Needed 3,000 times a year: a cover that keeps a centrifuge rotor's clamping nut captive and takes its upward push, about 1.5 kN, when the user jacks the rotor off its drive. It lies on the rotor's flat top, the datum, over a central well 22 mm across; the nut's 14.8 mm shank turns in it and rises 13 mm above the datum, a 21 mm washer presses on it from below, and three M4 countersunk screws with 9 mm heads stand on a 19.5 mm radius, the first at 105 degrees. Swinging tubes pass 49 mm from the axis, and the cover is in plain sight and wiped with ethanol.

The push enters near the bore and leaves through three screws further out, so the plate is thickest in the middle. A crown of 26 mm diameter is 6 mm thick where the washer presses. The flange around it is 3.5 mm, enough for a 2.25 mm deep countersink with 1.25 mm of straight hole beneath.

At 55 mm across, the flange leaves 3.5 mm of metal outside the screw heads and stays far inside the tubes' path. The heads clear the crown by 2 mm. Each screw takes about 500 N, which aluminium 6061-T6 carries easily.

The bore is 15.5 mm: 0.35 mm of room a side for the nut, yet too small for the washer. The shape is round but for its holes, so it is turned from bar, then drilled and countersunk. The outer top edges are rounded to R1, and anodising gives a surface that bears wiping.

The model, in FreeCAD:

```python
"""Hub plate."""

import math

import FreeCAD as App
import Part
from FreeCAD import Vector

NUT_HOLE = 15.5
PLATE_D, PLATE_T, CROWN_D, CROWN_H, PLATE_R = 55, 3.5, 26, 6, 1
SCREWS, SCREW_AT, SCREW_START = 3, 19.5, 105
SCREW_HEAD = 9
SCREW_HOLE = 4.5


def rounded_disc(diameter, bottom, top):
    """A disc from bottom to top, with its upper rim rounded."""
    disc = Part.makeCylinder(diameter / 2, top - bottom, Vector(0, 0, bottom))
    rim = [e for e in disc.Edges if abs(e.CenterOfMass.z - top) < 0.001]
    return disc.makeFillet(PLATE_R, rim)


plate = rounded_disc(PLATE_D, 0, PLATE_T)
plate = plate.fuse(rounded_disc(CROWN_D, PLATE_T, CROWN_H)).removeSplitter()
plate = plate.cut(Part.makeCylinder(NUT_HOLE / 2, CROWN_H + 2, Vector(0, 0, -1)))

# 90 degree countersinks: half as deep as they are wider than the hole
sink = (SCREW_HEAD - SCREW_HOLE) / 2
for i in range(SCREWS):
    angle = math.radians(SCREW_START + i * 360 / SCREWS)
    x, y = SCREW_AT * math.cos(angle), SCREW_AT * math.sin(angle)
    plate = plate.cut(Part.makeCylinder(SCREW_HOLE / 2, PLATE_T + 2, Vector(x, y, -1)))
    plate = plate.cut(Part.makeCone(SCREW_HOLE / 2, SCREW_HEAD / 2, sink, Vector(x, y, PLATE_T - sink)))

result = plate.removeSplitter()
Part.show(result)
```
